Four push switches on a handheld gauge need a cover that works as the keys and keeps steel dust out.

All positions are from the middle of the centre key.

- Switch stems, 3.5 mm across, stand at (0, 0), (−12, 0), (12, 0) and (0, −11). Their tops are 0.4 mm above the recess floor that the cover lies on. Each moves 0.25 mm at 1.6 N.
- The recess is 0.3 mm deep, about 50 mm wide and 40 mm high, with curved sides.
- Round the keys, the housing is sunk a further 0.5 mm over a band 16 mm wide.
- The cover must never hold a switch down, and a finger must be able to find each key.
- Used from 0 to 50 °C.
- Quantity: 3,000 a year.

One unbroken film seals all four switches, where separate keys would leave four gaps for dust. It is polycarbonate, 0.254 mm thick. Adhesive film 0.03 mm thick, on the flat border outside the sunk band, holds it down and closes its edge to dust. Together they are 0.284 mm thick, so the cover lies just below the edge of the 0.3 mm recess and can't be picked up there.

Each key is a pillow hot embossed 0.5 mm high, 8 mm across the top and 9 mm at the base. With the adhesive, its underside stands 0.53 mm above the recess floor and the stem 0.4 mm, so 0.13 mm stays free and the switch isn't held down. A press therefore takes 0.38 mm.

The keys leave 2 to 3 mm of flat film between them. In the 16 mm band, the three keys in a row have 3.5 mm of free film above and below, and the lowest key has about 3 mm at its sides and 1 mm below. This film flexes into the sunk room. The outline is trimmed after embossing, so that it is true to the keys.

The part in build123d (millimetres):

```python
"""Overlay. The middle of the centre key is at (0, 114.5); z = 0 is the underside of the flat film."""

from build123d import *

OVERLAY_SIDE = [(24.5, 134.5), (25, 124), (22.5, 112), (15.5, 101.5), (0, 95)]
OVERLAY_DIP_Y = 131
OVERLAY_T = 0.254
KEY_Y, KEY_PITCH, POWER_Y, KEY_D = 114.5, 12, 103.5, 8
KEY_RISE = 0.5
KEYS = {"units": (-KEY_PITCH, KEY_Y), "zero": (0, KEY_Y), "average": (KEY_PITCH, KEY_Y), "power": (0, POWER_Y)}


def both_sides(points):
    """The points of a right half, then their mirror images."""
    return [*points, *((-x, y) for x, y in reversed(points) if abs(x) > 1e-6)]


def overlay_outline(grow=0):
    middle = Vector(0, KEY_Y)
    side = [p + (p - middle).normalized() * grow for p in map(Vector, both_sides(OVERLAY_SIDE))]
    with BuildSketch(mode=Mode.PRIVATE) as outline:
        with BuildLine():
            Spline(side)
            ThreePointArc(side[-1], (0, OVERLAY_DIP_Y + grow), side[0])
        make_face()
        fillet(outline.vertices(), 1.5)
    return outline.sketch


with BuildPart() as overlay:
    extrude(overlay_outline(), OVERLAY_T, dir=(0, 0, 1))
    for z, mode in ((OVERLAY_T, Mode.ADD), (0, Mode.SUBTRACT)):  # embossed keys
        with Locations(*[(x, y, z + KEY_RISE / 2) for x, y in KEYS.values()]):
            Cone(KEY_D / 2 + KEY_RISE, KEY_D / 2, KEY_RISE, mode=mode)

result = overlay.part
```
